- Sets how far a glue valve opens, from 0 to 1.5 mm, by hand and without tools. It must hold its setting while the valve cycles.
- Four per machine, so 600 a year.
- Datum: the outer end of the valve's brass cap, measured inward.
- The cap has an 8 mm bore for the first 8 mm, then an M5 x 0.5 thread down to 12.5 mm, and an open pocket beyond.
- The valve's spool, 8 mm thick, ends 16.5 mm in when shut. It moves outward and must be stopped.
- Force on the stop: up to 73 N, from 106 N of air and 14 N of glue less 47 N of spring, when set near zero. At full stroke the spring gives 56 N, which leaves 64 N.
- O-rings of 6.2 x 1 mm are already stocked for this valve.
- The side is dry, but solvent gets there in cleaning.

All of it is round, so it is turned, threaded and knurled in one chucking from 303, which cuts freely and stands solvent.

A 4 mm pin at the inner end stops the spool. The 73 N gives it only 5.8 MPa. The fine thread moves it 0.5 mm a turn, so three turns cover the whole stroke. At full stroke the 14 mm head stands 1.5 mm off the cap, and it lands on the cap just as the stroke reaches zero. The gap under the head therefore shows the setting.

A lock nut would need a spanner. Instead, a 7.9 mm land runs in the cap's bore and carries one of the stocked O-rings. Its groove leaves 0.85 mm for the 1 mm cord, and that squeeze holds the knob by friction; the ring seals nothing. The groove stays inside the bore over the whole adjustment. A relief behind the thread lets the tool run out.

The model, in OpenSCAD:

```openscad
// Stroke knob. On the dry end: its pin stops the spool, and its O-ring, which seals nothing, keeps the setting by friction.
//
// Drawn at full stroke, with y pointing out of the valve; the cap's outer end, the brief's datum, is at y = CAP_END.

$fn = 96;

PLAY = 0.1;
ROD_D = 8;
SPOOL_END = 37.5;
VALVE_STROKE = 1.5;
CAP_FLOOR = 41.5;
CAP_END = 54;
KNOB_D = 14;
KNOB_T = 5;
KNOB_M = 5;
KNOB_PIN_D = 4;
KNOB_SHOULDER = 47.8;
KNOB_GROOVE = [6.3, 1.3, 49.3];  // root diameter, width, middle
KNOB_AT = CAP_END + VALVE_STROKE;
KNOB_TIP = SPOOL_END + VALVE_STROKE;

// A round body along y, through [diameter, y] of its rim.
module turned(rim) {
    rotate([-90, 0, 0])
        rotate_extrude()
            polygon([
                [0, rim[0][1]],
                for (p = rim) [p[0] / 2, p[1]],
                [0, rim[len(rim) - 1][1]]
            ]);
}

function groove(land, root, width, middle) =
    let (start = middle - width / 2, end = middle + width / 2)
    [[land, start], [root, start], [root, end], [land, end]];

function shoulder_up(small, large, y, edge = 0.3) =
    [[small, y], [large - 2 * edge, y], [large, y + edge]];

land = ROD_D - PLAY;
relief = KNOB_SHOULDER - KNOB_GROOVE[1];

turned(concat(
    [
        [KNOB_PIN_D, KNOB_TIP],
        [KNOB_PIN_D, CAP_FLOOR],
        [KNOB_M, CAP_FLOOR + 0.5],
        [KNOB_M, relief],
        [KNOB_PIN_D, relief]
    ],
    shoulder_up(KNOB_PIN_D, land, KNOB_SHOULDER),
    groove(land, KNOB_GROOVE[0], KNOB_GROOVE[1], KNOB_GROOVE[2]),
    shoulder_up(land, KNOB_D, KNOB_AT),
    [[KNOB_D, KNOB_AT + KNOB_T]]
));
```
